A mill's electrical box is open at the back, 112.6 mm wide and 198.6 mm high inside, and needs a removable cover. Inside are 230 V terminals and a circuit board that gives off a few watts; the box hangs upright, so warm air can rise. M3 screws come through the box's top and bottom walls at ±40 mm from its middle, 10 mm in from the rear edge. Seen from behind and measured from the middle, two cords leave in 10 mm bushings at 24.5 left, 36.5 down and at 32.5 left, 80.5 down. An M4 earth screw belongs at 34.5 right, 86.5 down. Fingers must not reach live parts. Schools open the box for repairs. 2,000 a year.

The lid has to close off mains voltage, let heat out and come off with four screws. Steel sheet, 1.21 mm thick, is stiff, can be earthed and needs only a laser and two bends.

It is a shallow U. Lips 16 mm deep at top and bottom slide inside the box and carry pressed-in M3 nuts, since the sheet is too thin for a good thread. Play is 0.25 mm at top and bottom and 0.3 mm at the sides, which leaves room for powder coat.

Air comes in through four slots near the bottom and leaves through twenty in the upper half. Each is 32 x 3 mm, too narrow for a finger. The inlet, about 380 mm², is the tighter end; that is enough to try for a few watts, but board temperature has to be measured.

The earth screw has its own 4.5 mm hole, low down and clear of slots and cords. Powder coat insulates, and a lid coated all over could be left without an earth. So a round sticker, 10 mm across, masks the inner face round this hole before coating, and an 8 mm toothed washer under the earth lug sits on bare steel. The 1 mm rim that stays bare round the washer is inside the box.

The part in FreeCAD (millimetres):

```python
"""Box lid. Its origin is in the middle of its outer face, and its lips point along +y"""

import FreeCAD as App
import Part
from FreeCAD import Vector
from math import sqrt

CLEAR = {2: 2.4, 3: 3.4, 4: 4.5, 5: 5.5}  # ISO 273 medium
BOX_LEFT, BOX_W, BOX_BOTTOM, BOX_H, BOX_D, SHEET_T, BEND_R, CORNER_GAP = -45, 115, 52, 201, 32, 1.21, 1.21, 0.3
BOX_X = BOX_LEFT + BOX_W / 2
BOX_Z = BOX_BOTTOM + BOX_H / 2
LID_EARTH = (-22, 66)  # the inner face is masked 10 across round this hole before powder coating, for the earth
LID_SCREWS, LID_SCREW_Y, LID_LIP, LID_PLAY, CLINCH_HOLE = (-40, 40), 22, 16, 0.25, 4.2
LID_VENTS, LID_VENT_L, LID_VENT_W, LID_VENT_PITCH, LID_VENT_COUNT = (-22, 22), 32, 3, 8, 10
LID_VENT_Z, LID_INLET_Z, LID_INLET_COUNT = 38, -80, 4  # air comes in low and leaves high
BUSH_D = 10
LID_CORDS = {"control": (37, 116), "stop": (45, 72)}  # x and z in the whole mill's frame, like LID_EARTH: z is up from the bench, and x runs left as seen from behind

BEND = BEND_R + SHEET_T


def u_line(half, floor, height, r):
    """The edges of one side of the sheet, from lip to lip."""
    k = r * (1 - sqrt(0.5))
    a, b, c = Vector(0, height, -half), Vector(0, floor + r, -half), Vector(0, floor, r - half)
    d, e, f = Vector(0, floor, half - r), Vector(0, floor + r, half), Vector(0, height, half)
    return [
        Part.makeLine(a, b),
        Part.Arc(b, Vector(0, floor + k, k - half), c).toShape(),
        Part.makeLine(c, d),
        Part.Arc(d, Vector(0, floor + k, half - k), e).toShape(),
        Part.makeLine(e, f),
    ]


def channel(width, height):
    """The section of a sheet that is bent to a U, open toward +y."""
    outer, inner = width / 2, width / 2 - SHEET_T
    wire = Part.Wire([
        *u_line(outer, 0, height, BEND),
        Part.makeLine(Vector(0, height, outer), Vector(0, height, inner)),
        *reversed(u_line(inner, SHEET_T, height, BEND_R)),
        Part.makeLine(Vector(0, height, -inner), Vector(0, height, -outer)),
    ])
    return Part.Face(wire)


def slot(x, z, length, width):
    """A slot along x, through the sheet."""
    r = width / 2
    h = length / 2 - r
    a, b = Vector(x - h, 0, z - r), Vector(x + h, 0, z - r)
    c, d = Vector(x + h, 0, z + r), Vector(x - h, 0, z + r)
    wire = Part.Wire([
        Part.makeLine(a, b),
        Part.Arc(b, Vector(x + h + r, 0, z), c).toShape(),
        Part.makeLine(c, d),
        Part.Arc(d, Vector(x - h - r, 0, z), a).toShape(),
    ])
    return Part.Face(wire).extrude(Vector(0, SHEET_T, 0))


LID_W, LID_H = BOX_W - 2 * (SHEET_T + CORNER_GAP), BOX_H - 2 * (SHEET_T + LID_PLAY)
LID_HOLES = [(BOX_X - x, z - BOX_Z, d) for (x, z), d in (*((at, BUSH_D) for at in LID_CORDS.values()), (LID_EARTH, CLEAR[4]))]


def lid_vents():
    banks = [*((x, LID_VENT_Z, LID_VENT_COUNT) for x in LID_VENTS), (0, LID_INLET_Z, LID_INLET_COUNT)]
    return [(x, z + (k - (count - 1) / 2) * LID_VENT_PITCH) for x, z, count in banks for k in range(count)]


section = channel(LID_H, LID_LIP)
section.translate(Vector(-LID_W / 2, 0, 0))
lid = section.extrude(Vector(LID_W, 0, 0))

cuts = [slot(x, z, LID_VENT_L, LID_VENT_W) for x, z in lid_vents()]
for x, z, d in LID_HOLES:
    cuts.append(Part.makeCylinder(d / 2, SHEET_T, Vector(x, 0, z), Vector(0, 1, 0)))
# each clinch hole goes through both lips
for x in LID_SCREWS:
    cuts.append(Part.makeCylinder(CLINCH_HOLE / 2, LID_H + 2, Vector(x, BOX_D - LID_SCREW_Y, -LID_H / 2 - 1)))

result = lid.cut(cuts)
Part.show(result)
```
